House one foot's drive in a toy robot. Datum: wheel axle at the foot's middle plane; (forward, up) in mm; sideways, plus is the motor side.

- Axle 2.5 mm; wheels' inner faces at ±15.8; floor 13 below.
- Pins, 2 mm, at (11.0, 1.0), (21.8, 2.9), (22.4, 13.9), ending at −1.9, −3.9, −5.8. Their gears end at −4.45, −6.4, −8.35.
- Gears 16.8 across, on axle and pins. A cover closes them at −14.3. Its 1.2 mm lip fits inside the case's rim, and it bears the other ends of pins and axle. Two 2.2 mm tapping screws hold it, at (4.4, 15.6) and (31.3, −3.4).
- Clutch disc on the axle, 12.8 across, from −4.45 to −3.05; its 5 mm hub ends at 0.05.
- Motor at (13.8, 20.8), front face −4.7: can 20.1, flats 15.1, boss 6.1.
- Foot posts with 2.5 mm spigots at (36.5, 6.0) and (0.2, 23.4), shoulders at ±6.35.
- The sole hangs on a tab 5 × 1.6, at 24 forward, 10.9 down. Its top lies 9.9 down, 8.0 at the socket round the tab, and 10.2 in a bed under the axle on the minus side, where the case stops.

Loads: 48 N on the axle, 0.05 N m. 200,000 a year.

One piece should set every shaft, because nobody will align gears on the line. Moulded acetal does this, and the axle can run in it without bushes.

Everything stands on a 1.6 mm plate between gears and motor. The gear rim draws to one side and the motor sleeve to the other, so the mould opens straight. The rim's inside, 8.9 mm from each shaft, clears the tips of the gears on the pins by about 0.5 mm. Its outside stays 2.8 mm off the floor.

Three bosses of different height hold the pins in 1.96 mm blind holes and set each gear's level. A rounded well makes room for the clutch. Beyond it a long boss carries the axle to within 0.3 mm of the wheel. Only its last 2.7 mm is a close bearing, where the wheel's load arrives.

The sleeve is loose round the motor, and four ribs grip the can by 0.04 mm each. Two posts take the cover's screws, two lugs the foot's spigots, and the plate runs down into the sole's tab.

The model, in CadQuery:

```python
"""Gear case. Rim, sleeve, clutch well and posts stand on its plate with rounded roots.
X runs from front to back, Y up from the floor, Z sideways with plus on the motor side; the axle lies at X 14, Y 13."""

import math
from itertools import accumulate
import cadquery as cq

WALL = 2
DEEP = 34  # reaches past the case to both sides
DRAFT, PIN_DRAFT = 0.7, 0.55  # degrees, on ribs and on slender pins and holes
PLAY, GEAR_PLAY = 0.2, 0.15  # on the diameter of the spigots' holes, and half of it at the ends of gears and clutch; on the diameter of the axle's bearing
PIN_PLAY = 0.05
LEAD_IN = 0.3
RIB = 1.2
RIB_ROOT = 0.65
TIGHT = 0.04  # on the diameter of a pin's press fit, and at each rib on the motor; what it grips is shut in
PILOT_D = 1.85
BOSS_D = 4.2
SOLE_Z = 1
PIN_D = 2
AXLE_Y = 14
WHEEL_R = 13
WHEEL_IN = 15.8
AXLE_D = 2.5
CLUTCH_T = 1.4
CLUTCH_HUB = (5, 4.5)
MODULE = 0.5
PINION_TEETH = 12
GEAR_TEETH = 32
TRAIN_ANGLES = (175, 170, 93, 39)  # from the axle to each next shaft, the motor's last
GEAR_STEP = 1.95
GEAR_HUB_D = 4.4
CLUSTER_LONG = 5.45
GEAR_PIN_LONG = 10.5
GEAR_PIN_FLOOR = 0.8
MOTOR_FACE = -4.7
CASE_T = 1.6
CASE_ROOM = 8
CASE_R = 10.2
CASE_RIM = 1.3
MOTOR_SLEEVE = 11
MOTOR_RIB_H = 6
TAB_Y, TAB_W, TAB_Z, TAB_DEEP = -10, 5, 2.1, 2.9  # the tab of the gear case that carries the sole
CASE_SCREWS, CASE_LUGS, LUG_D, SPIGOT_D = [(9.6, 28.6), (-17.3, 9.6)], [(-22.5, 19), (13.8, 36.4)], 5.4, 2.5
MOTOR_D = 20.1
MOTOR_FLATS = 15.1
MOTOR_BOSS_D = 6.1
MOTOR_SHAFT_L = 9


def cone(at, d, z0, z1, draft=DRAFT):
    """A round boss or hole, d across at z0, that widens by its draft toward z1."""
    plane, long = cq.Plane(origin=(*at, z0), xDir=(0.6, 0.8, 0), normal=(0, 0, z1 - z0)), abs(z1 - z0)
    if not draft:
        return cq.Solid.makeCylinder(d / 2, long).moved(cq.Location(plane))
    return cq.Solid.makeCone(d / 2, d / 2 + long * math.tan(math.radians(draft)), long).moved(cq.Location(plane))


def lead_in(at, d, mouth, toward, size=LEAD_IN):
    """The chamfer at the mouth of a hole that runs toward that height."""
    way = math.copysign(1, toward - mouth)
    return cone(at, d - 0.4, mouth + way * (size + 0.2), mouth - way * 0.05, 45)


def pin_hole(at, d, mouth, floor, size=LEAD_IN):
    return cq.Workplane(obj=cone(at, d, mouth, floor, 0)).union(lead_in(at, d, mouth, floor, size))


def pilot(at, z0, z1):
    """The hole that a screw cuts its thread in, from its mouth at z0."""
    return cone(at, PILOT_D, z0, z1, -PIN_DRAFT)


def footed(wall, z, radius):
    """A wall or post that stands at height z, with a fillet round its foot."""
    way = math.copysign(1, wall.Center().z - z)
    floor = cq.Workplane(origin=(0, 0, z)).rect(4 * DEEP, 4 * DEEP).extrude(-way)
    foot = cq.selectors.BoxSelector((-1.5 * DEEP, -1.5 * DEEP, z - 0.01), (1.5 * DEEP, 1.5 * DEEP, z + 0.01))
    return floor.union(wall).edges(foot).fillet(radius).cut(floor)


CENTRES = MODULE * (GEAR_TEETH + PINION_TEETH) / 2
SHAFTS = list(accumulate(TRAIN_ANGLES, initial=(AXLE_Y, WHEEL_R), func=lambda at, angle: (
    at[0] + CENTRES * math.cos(math.radians(angle)), at[1] + CENTRES * math.sin(math.radians(angle)))))  # axle, three cluster gears, motor
CASE_IN = MOTOR_FACE - CASE_T
COVER_IN = CASE_IN - CASE_ROOM
SHAFT_END = MOTOR_FACE - MOTOR_SHAFT_L  # the pinion is pressed on until it is flush
LEVELS = {k: SHAFT_END - 0.1 + (3 - k) * GEAR_STEP for k in (1, 2, 3)}  # where the cluster gear on each shaft begins
PIN_ENDS = {k: [level + (CLUSTER_LONG + way * GEAR_PIN_LONG) / 2 for way in (-1, 1)] for k, level in LEVELS.items()}  # each pin is shut in between blind holes
CLUTCH_FACE = LEVELS[1] + CLUSTER_LONG


def case_outline(inset, z):
    """Goes round the gears at the same distance from each shaft."""
    corners = [SHAFTS[k] for k in (0, 4, 3, 2, 1)]
    return cq.Workplane(origin=(0, 0, z)).polyline(corners).close().offset2D(CASE_R - inset)


def can(grow, z0, z1, draft):
    """The motor's can, grown all round at z0, that narrows by its draft toward z1."""
    flats = (
        cq.Workplane(origin=(*SHAFTS[-1], z0))
        .rect(2 * MOTOR_D, MOTOR_FLATS + 2 * grow)
        .extrude(z1 - z0, taper=draft)
    )
    return flats.intersect(cone(SHAFTS[-1], MOTOR_D + 2 * grow, z0, z1, -draft))


def motor_ribs():
    """Four ribs in the sleeve grip the motor's can; their ramps lead it in."""
    return [
        cq.Workplane("XZ")
        .polyline([(reach - TIGHT, 0), (reach + 0.8, 0), (reach + 0.8, MOTOR_RIB_H + 3), (reach - TIGHT, MOTOR_RIB_H)])
        .close()
        .extrude(RIB / 2, both=True)
        .rotate((0, 0, 0), (0, 0, 1), turn)
        .translate((*SHAFTS[-1], MOTOR_FACE))
        for turn, reach in ((0, MOTOR_D / 2), (90, MOTOR_FLATS / 2), (180, MOTOR_D / 2), (270, MOTOR_FLATS / 2))
    ]


def clutch_room(wall, mouth=CASE_IN):
    """The well for the last pinion, the axle gear and the clutch disc, or its outside; the corners at its floor are rounded."""
    floor, hub_end = CLUTCH_FACE + CLUTCH_T + 0.4 + wall, CLUTCH_FACE + CLUTCH_HUB[1] + PLAY / 2 + wall
    wells = [cone(SHAFTS[0], 2 * (CASE_R - CASE_RIM - 0.2 + wall), floor, mouth, 1), cone(SHAFTS[1], MODULE * PINION_TEETH + 2.4 + 2 * wall, floor, mouth, 1)]
    rounded = [cq.Workplane(obj=well).edges(">Z").fillet(RIB_ROOT + wall).val() for well in wells]
    return [*rounded, cone(SHAFTS[0], CLUTCH_HUB[0] + 0.8 + 2 * wall, hub_end, mouth, 1)]


# the plate's outline, as a column that trims all that stands on the plate
column = case_outline(0, CASE_IN).extrude(DEEP, both=True)
column = column.union(can(1.7, CASE_IN - DEEP, CASE_IN + DEEP, 0))
for at, toward, wide in zip(CASE_LUGS + CASE_SCREWS[1:], (SHAFTS[2], SHAFTS[4], SHAFTS[2]), (LUG_D + 2.4 * RIB_ROOT, LUG_D + 2.4 * RIB_ROOT, LUG_D + 0.4)):
    angle = math.degrees(math.atan2(at[1] - toward[1], at[0] - toward[0]))
    column = column.union(
        cq.Workplane(origin=((at[0] + toward[0]) / 2, (at[1] + toward[1]) / 2, CASE_IN))
        .slot2D(math.dist(at, toward) + wide, wide, angle)
        .extrude(DEEP, both=True)
    )
column = column.union(
    cq.Workplane(origin=(TAB_Y, TAB_Z + TAB_DEEP, CASE_IN)).rect(TAB_W, 2 * TAB_DEEP).extrude(DEEP, both=True)
)

# round the gears
rim = (
    case_outline(0.1, CASE_IN).extrude(-CASE_ROOM, taper=1)
    .cut(case_outline(CASE_RIM, COVER_IN).extrude(CASE_ROOM, taper=DRAFT))
)
# round the motor
sleeve = can(1.6, MOTOR_FACE, MOTOR_FACE + MOTOR_SLEEVE, 1).cut(can(0.4, MOTOR_FACE + MOTOR_SLEEVE, MOTOR_FACE, DRAFT))
*wells, hub = clutch_room(CASE_RIM, MOTOR_FACE)

case = cq.Workplane(origin=(0, 0, CASE_IN)).rect(4 * DEEP, 4 * DEEP).extrude(CASE_T)
for wall in (rim.val(), *[cone(at, BOSS_D + 0.4, COVER_IN, CASE_IN) for at in CASE_SCREWS]):
    case = case.union(footed(wall, CASE_IN, RIB_ROOT))
for wall in (sleeve.val(), *wells, *[cone(at, LUG_D - 0.3, -CASE_IN, MOTOR_FACE) for at in CASE_LUGS]):
    case = case.union(footed(wall, MOTOR_FACE, RIB_ROOT))
case = case.intersect(column)
for wall in (hub, *motor_ribs()):
    case = case.union(wall)

# the axle's long bearing
hub_top = hub.faces(">Z").Center().z
case = case.union(footed(cone(SHAFTS[0], AXLE_D + 2.8, WHEEL_IN - 0.3, hub_top), hub_top, RIB_ROOT))

# its keel
keel_low, keel_long = SOLE_Z + WALL + 0.3, WHEEL_IN - 2 - (MOTOR_FACE + RIB)
grow = keel_long * math.tan(math.radians(DRAFT))
case = case.union(
    cq.Workplane(origin=(AXLE_Y, (keel_low + WHEEL_R) / 2, MOTOR_FACE + RIB))
    .rect(RIB + 2 * grow, WHEEL_R - keel_low + 2 * grow)
    .extrude(keel_long, taper=DRAFT)
)

for room in clutch_room(0, CASE_IN - RIB_ROOT):
    case = case.cut(room)
for k, level in LEVELS.items():  # each pin's boss holds its gear at its level
    face, end = level + CLUSTER_LONG + PLAY / 2, PIN_ENDS[k][1]
    case = case.union(cone(SHAFTS[k], GEAR_HUB_D, face, end + GEAR_PIN_FLOOR, 0))
    case = case.cut(pin_hole(SHAFTS[k], PIN_D - TIGHT, face, end))

case = case.cut(cone(SHAFTS[0], AXLE_D + GEAR_PLAY, COVER_IN, WHEEL_IN, 0))
case = case.cut(pin_hole(SHAFTS[-1], MOTOR_BOSS_D + PIN_PLAY, MOTOR_FACE, CASE_IN))
case = case.cut(cone(SHAFTS[0], AXLE_D + 0.5, WHEEL_IN - 3, COVER_IN))
for at in CASE_SCREWS:
    case = case.cut(pilot(at, COVER_IN, CASE_IN))
for at in CASE_LUGS:
    for way in (-1, 1):
        case = case.cut(cone(at, SPIGOT_D + PLAY, way * CASE_IN, -way * 0.8, -DRAFT))
        case = case.cut(lead_in(at, SPIGOT_D + PLAY, way * CASE_IN, 0))

result = case
```
